We need 20,000 a year of the part that wedges cable armour onto a cone inside a gland. The cone tapers 10° a side from 27.6 mm at a 31 mm collar, whose rear face is the datum, and is useful for 10 mm behind it; a nut with a 31.4 mm bore pushes from the rear by a shoulder with a 26.5 mm hole, which moves from 16.5 to 11 mm behind the datum with up to 4.5 kN. The same part must clamp steel wire of 1.25 to 1.6 mm or braid of 0 to 0.7 mm, pass a 26 mm sheath, help to earth the armour and come out by hand.

One taper for 0 to 1.6 mm would need 1.6 / sin 10° = 9.2 mm of travel, and the nut has 5.5. So the ring has two tapers and is reversed for braid.

Both run at the cone's 10° and meet in a 26.5 mm throat, which passes the sheath. The long one, 8 mm, leaves a gap of 1.80 mm with the nut slack and 0.85 mm with the ring on the collar, so it covers the wire. The short one, 3 mm, goes from 0.93 mm to nothing and covers the braid. A groove round the outside marks the braid end.

The ring is 11 mm long to fill the space between shoulder and collar at full travel. Its 31.2 mm outside slides in the nut with 0.1 mm a side. The thinner end still has 60 mm² of face, so 4.5 kN presses it at about 75 MPa, which brass stands.

It is turned from brass tube and parted off, and each taper is bored from its own end.

The model, in CadQuery:

```python
"""Clamping ring.

z = 0 is the end that faces the collar when the ring clamps wire; z then points to the rear.
"""

from math import radians, tan
import cadquery as cq

PASSAGE_D = 26.5  # passes a 26 sheath
EDGE = 0.3
CONE_ANGLE = 10
TAPER = 2 * tan(radians(CONE_ANGLE))
RING_D, RING_L, WIRE_TAPER_L = 31.2, 11, 8
MARK_AT, MARK_W, MARK_DEEP = 8.5, 1, 0.3  # a groove marks the end for braid


def taper_d(z):
    return PASSAGE_D + TAPER * abs(z - WIRE_TAPER_L)


ring = (
    cq.Workplane("XZ")
    .polyline([
        (taper_d(0) / 2, 0),
        (RING_D / 2 - EDGE, 0),
        (RING_D / 2, EDGE),
        (RING_D / 2, MARK_AT - MARK_W / 2),
        (RING_D / 2 - MARK_DEEP, MARK_AT - MARK_W / 2),
        (RING_D / 2 - MARK_DEEP, MARK_AT + MARK_W / 2),
        (RING_D / 2, MARK_AT + MARK_W / 2),
        (RING_D / 2, RING_L - EDGE),
        (RING_D / 2 - EDGE, RING_L),
        (taper_d(RING_L) / 2, RING_L),
        (PASSAGE_D / 2, WIRE_TAPER_L),
    ])
    .close()
    .revolve(360, (0, 0, 0), (0, 1, 0))
)

result = ring
```
